The drip arm on our sharpener swivels on a 17 mm ball. A fixed base holds the ball's rear half; your piece is the loose front half that locks it.

From the ball's centre, x right, y rear, z up:
- the base's flat face is y = 0, 28 mm wide, its top at z 2.5;
- the beam under both has its top at z −22;
- an M4 bolt runs fore and aft at x 0, z −12, into a 6 mm long thread that starts at y 0. Its 15 mm knob bears on your front, and the bolt reaches 20 mm past the knob's face;
- the arm's neck, 6.4 mm thick and 9 mm from 16 mm out, leaves to the right, 24.5° to the front and 6° up. Loosened, it must lift by 35°.

Fingers give the knob about 0.2 N m. The ball has to hold 0.1 N m, wet or dry. Quantity: 20 a year.

With a single bolt below the ball, the jaw has to work as a lever. A heel 1 mm high at its foot touches the base, and everywhere else a 0.6 mm gap stays open. The heel is 21.2 mm under the ball and 9.2 mm under the bolt, so the ball gets 43% of the bolt's pull.

The knob's broad face rubs on the jaw at a radius of some 4.5 mm. With friction of 0.2 that costs 0.9 N mm for each newton of pull, and the M4 thread another 0.4 N mm. So 0.2 N m gives about 150 N, and 65 N reaches the ball. With friction of 0.2 on both halves at some 7 mm, it holds about 0.18 N m. When wet, the friction may fall to 0.11 before the ball holds less than 0.1 N m.

The seat is hollowed by a 12 mm bore in its middle, so the ball wedges in a ring rather than resting on its pole. A cradle lets the neck out through the jaw, and is open above so that the arm can lift.

The body is 28 mm wide and 14 mm thick, printed in PETG on its front face. The seat then faces up and needs no support, and 0.15 mm layers keep it smooth.

The model, in FreeCAD:

```python
"""Arm jaw. x and y run from the ball's centre, but z from the bench: the ball's centre is at z = 72."""

import math
import FreeCAD as App
import Part
from FreeCAD import Vector

EDGE = 1  # broken edges of the large prints
PLAY = 0.2  # a side, between printed faces
CLEAR = {2: 2.4, 3: 3.4, 4: 4.5, 5: 5.5}  # clearance holes
FORE = Vector(0, -1, 0)


def length(span):
    return span[1] - span[0]


def around(centre, width):
    return centre - width / 2, centre + width / 2


def block(x, y, z, edge=0):
    """A box between three spans, its edges broken."""
    box = Part.makeBox(length(x), length(y), length(z), Vector(x[0], y[0], z[0]))
    return box.makeChamfer(edge, box.Edges) if edge else box


FRONT = 1
BEAM = 25  # square extrusion with a 6 mm slot in each face
FRONT_BEAM = (FRONT + BEAM / 2, 37.5)
BEAM_TOP = FRONT_BEAM[1] + BEAM / 2
BALL_AT, BALL = (-95, 9, 72), 17
HEADING, RISE = -24.5, 6
SOCKET_WIDE, SOCKET_TOP, SOCKET_GAP = 28, 74.5, 0.6
PINCH_Z, HEEL = 60, 1  # the bolt close under the ball; the jaw's heel
BALL_RELIEF = 12  # both seats are hollow in the middle, so that the ball wedges in two rings
NECK = (6.4, 16)  # diameter, end


def ball_seat():
    """The ball's seat and the neck's way, for base and jaw; x and y from the ball's centre."""
    centre = Vector(0, 0, BALL_AT[2])
    ball = Part.makeSphere(BALL / 2, centre)
    deep = BALL / 2 + PLAY
    relief = Part.makeCylinder(BALL_RELIEF / 2, 2 * deep, centre - Vector(0, deep, 0), Vector(0, 1, 0))

    # the neck's cradle: round below, open above
    r = NECK[0] / 2 + EDGE
    left, right = Vector(0, -r, 0), Vector(0, r, 0)
    left_top, right_top = Vector(0, -r, BALL), Vector(0, r, BALL)
    outline = Part.Wire([
        Part.LineSegment(left_top, left).toShape(),
        Part.Arc(left, Vector(0, 0, -r), right).toShape(),
        Part.LineSegment(right, right_top).toShape(),
        Part.LineSegment(right_top, left_top).toShape(),
    ])
    cradle = Part.Face(outline).extrude(Vector(NECK[1], 0, 0))
    start = NECK[1] - 3
    mouth = Part.makeCone(6, 6.5, 2 * SOCKET_WIDE - start, Vector(start, 0, 0), Vector(1, 0, 0))
    turn = App.Rotation(Vector(0, 0, 1), HEADING) * App.Rotation(Vector(0, 1, 0), -RISE)
    place = App.Placement(centre, turn).toMatrix()
    return [ball, relief, cradle.transformed(place), mouth.transformed(place)]


x, low = around(0, SOCKET_WIDE), BEAM_TOP + 0.3
jaw = block(x, (-SOCKET_WIDE / 2, SOCKET_WIDE / 2), (low, SOCKET_TOP), EDGE)
jaw = jaw.cut(block(x, (0, SOCKET_WIDE), (low, SOCKET_TOP)))
jaw = jaw.cut(block(x, (-SOCKET_GAP, 0), (low + HEEL, SOCKET_TOP)))
for tool in ball_seat():
    jaw = jaw.cut(tool)

# behind the neck
bottom = BALL_AT[2] - 5
corners = [
    Vector(0, 0, bottom),
    Vector(SOCKET_WIDE, 0, bottom),
    Vector(SOCKET_WIDE, SOCKET_WIDE * math.tan(math.radians(HEADING)), bottom),
]
wedge = Part.Face(Part.makePolygon(corners + corners[:1])).extrude(Vector(0, 0, SOCKET_TOP - bottom))
jaw = jaw.cut(wedge)

jaw = jaw.cut(Part.makeCylinder(CLEAR[4] / 2, SOCKET_WIDE, Vector(0, -SOCKET_WIDE / 2, PINCH_Z), -FORE))

result = jaw.removeSplitter()
Part.show(result)
```
